A hand-held repeating pipette takes disposable syringe tips sideways into a groove in its foot, and this spring must press the tip's flange, 24 mm across and 4 mm thick, onto the groove's ledge with 15 to 20 N, so that the piston's 5 N drag can't lift it and a change takes under 30 N by hand. Measured from the ledge and the tip's axis, the roof lies 5.5 mm up, is open up to 10.9 mm from the axis beside and behind it, up to 12.1 mm in a notch 4.8 mm wide at the middle of the back, and forward to the mouth, narrowing there from 21.8 to 20 mm, and has two stop pads 4.65 mm up and 3 mm behind the axis; the side walls are 25.8 mm apart from the mouth, 8.5 mm in front, to two side windows that run from 6 to 0.6 mm in front, a post ends the groove 12 mm behind, and the piston's way in, 18 mm wide, stays open. It is wiped with isopropanol; 20,000 a year.

The gap over the flange is 5.5 − 4 = 1.5 mm, so I draw a leaf 2.05 mm high to its sharp corners. The knees' bend radius takes off 0.04 mm, so it stands 2.01 mm high when free and is flattened by 0.51 mm. It is a horseshoe, open in front for the piston. Its back and toes bear under the roof, and two knees press the flange 3 mm behind the axis.

As a simple beam, each 2.4 mm leg of 0.35 mm strip gives 3 × 190,000 × 0.0086 × 16.4 × 0.51 / (9.7² × 6.7²) = 9.7 N between the ends of its bends. The front is narrower, but bends little there, so I estimate 19 N for both. The knees then carry about 780 MPa, which calls for hard 301 strip, stamped and formed. Bends have an inside radius of 1.4 mm, four thicknesses, so that they don't crack.

Two side tabs reach 0.45 mm out into the windows, behind their front edges. The toes touch both walls, so the spring can't shift sideways and free a tab. Two upturned ears stand in the roof's opening.

The part in FreeCAD (millimetres):

```python
"""Flange spring. A horseshoe, drawn free. Its flat back and ends bear under the groove's roof, and its knees on the flange; its tabs snap into the windows, and two ears stand in the roof's opening. Its origin lies on the tip's axis, 3.45 mm above the ledge, and the mouth lies toward -Y."""

import FreeCAD as App
import Part
from FreeCAD import Vector
from math import atan2, cos, degrees, pi, tan

GROOVE_H = 5.5
ENTRY_W = 25.8
WINDOW_Y = -3.3
WINDOW_W = 5.4
RIDGE_Y = WINDOW_Y - WINDOW_W / 2
FLANGE_T = 4
LEAF_T, LEAF_BEND, LEAF_R, LEAF_W = 0.35, 1.4, 11.6, 2.4
LEAF_END, LEAF_FRONT, LEAF_KNEE, LEAF_BACK, LEAF_PRESS = -8.2, -6.6, 3, 9.5, 0.55  # 19 N on the flange
LEAF_RISE = GROOVE_H - FLANGE_T - LEAF_T + LEAF_PRESS
LEAF_LEAD = atan2(LEAF_RISE, LEAF_KNEE - LEAF_FRONT)
TAB_CATCH, TAB_Y, TAB_W, TAB_H = 0.45, -2.9, 4.2, 4.2
TAB_X = ENTRY_W / 2 + TAB_CATCH - LEAF_T / 2
EAR_W, EAR_H, SLIT_W, SLIT_Y = 0.7, 1.7, 0.5, -4.9
TOE_X = ENTRY_W / 2  # its ends lie against the groove's walls, so that neither tab can leave its window

low, high, inner = LEAF_T / 2, LEAF_T / 2 + LEAF_RISE, LEAF_R - LEAF_W


def left(direction):
    """The unit normal on the left of a direction in XY."""
    return Vector(-direction.y, direction.x, 0).normalize()


def strip(points, width):
    """A strip of sheet, bent along a polyline in XY and as wide as width along z."""
    points = [Vector(x, y, 0) for x, y in points]
    radius = LEAF_BEND + low
    path = [(points[0], left(points[1] - points[0]))]
    for before, corner, after in zip(points, points[1:], points[2:]):
        u = (corner - before).normalize()
        v = (after - corner).normalize()
        half_turn = u.getAngle(v) / 2
        setback = radius * tan(half_turn)
        path.append((corner - u * setback, left(u)))
        path.append((corner + (v - u).normalize() * (radius / cos(half_turn) - radius), left(u + v)))
        path.append((corner + v * setback, left(v)))
    path.append((points[-1], left(points[-1] - points[-2])))

    # Out along one side and back along the other
    out = [p + n * (LEAF_T / 2) for p, n in path]
    back = [p - n * (LEAF_T / 2) for p, n in reversed(path)]
    edges = []
    for side, other in ((out, back), (back, out)):
        for i in range(0, len(side) - 1, 3):
            edges.append(Part.makeLine(side[i], side[i + 1]))
            if i + 3 < len(side):
                edges.append(Part.Arc(side[i + 1], side[i + 2], side[i + 3]).toShape())
        edges.append(Part.makeLine(side[-1], other[0]))
    return Part.Face(Part.Wire(edges)).extrude(Vector(0, 0, width))


# x along Y, y along Z, z along X
upright = App.Rotation(Vector(0, 1, 0), Vector(0, 0, 1), Vector(1, 0, 0), "ZXY")
slope = App.Placement(
    Vector(0, TAB_Y, low + (LEAF_KNEE - TAB_Y) * tan(LEAF_LEAD)),
    App.Rotation(Vector(1, 0, 0), 90 - degrees(LEAF_LEAD)),
)

# One half of the leaf
leaf = strip([(LEAF_END, high), (LEAF_FRONT, high), (LEAF_KNEE, low), (LEAF_BACK, high), (LEAF_R + 1, high)], TOE_X)
leaf = leaf.transformed(App.Placement(Vector(0, 0, 0), upright).toMatrix())

diagonal = cos(pi / 4)
slit_x = inner + EAR_W + SLIT_W
toe_y = RIDGE_Y - LEAF_R / 2
horseshoe = Part.Wire([
    Part.Arc(Vector(LEAF_R, 0, 0), Vector(LEAF_R * diagonal, LEAF_R * diagonal, 0), Vector(0, LEAF_R, 0)).toShape(),
    Part.makeLine(Vector(0, LEAF_R, 0), Vector(0, inner, 0)),
    Part.Arc(Vector(0, inner, 0), Vector(inner * diagonal, inner * diagonal, 0), Vector(inner, 0, 0)).toShape(),
    Part.makeLine(Vector(inner, 0, 0), Vector(inner, SLIT_Y, 0)),
    Part.makeLine(Vector(inner, SLIT_Y, 0), Vector(slit_x, SLIT_Y, 0)),
    Part.makeLine(Vector(slit_x, SLIT_Y, 0), Vector(slit_x, toe_y, 0)),
    Part.makeLine(Vector(slit_x, toe_y, 0), Vector(TOE_X, toe_y, 0)),
    Part.makeLine(Vector(TOE_X, toe_y, 0), Vector(TOE_X, RIDGE_Y, 0)),
    Part.makeLine(Vector(TOE_X, RIDGE_Y, 0), Vector(LEAF_R, RIDGE_Y, 0)),
    Part.makeLine(Vector(LEAF_R, RIDGE_Y, 0), Vector(LEAF_R, 0, 0)),
])
leaf = leaf.common(Part.Face(horseshoe).extrude(Vector(0, 0, GROOVE_H)))

ear = strip([(TAB_Y, slope.Base.z), (LEAF_FRONT, high), (LEAF_FRONT, high + EAR_H)], EAR_W)
ear = ear.transformed(App.Placement(Vector(inner, 0, 0), upright).toMatrix())

tab = strip([(LEAF_R - 1, 0), (TAB_X, 0), (TAB_X, -TAB_H)], TAB_W)
centred = App.Placement(Vector(0, 0, -TAB_W / 2), App.Rotation())
tab = tab.transformed((slope * centred).toMatrix())

half = leaf.fuse(ear).fuse(tab).removeSplitter()
result = half.fuse(half.mirror(Vector(0, 0, 0), Vector(1, 0, 0))).removeSplitter()
Part.show(result)
```
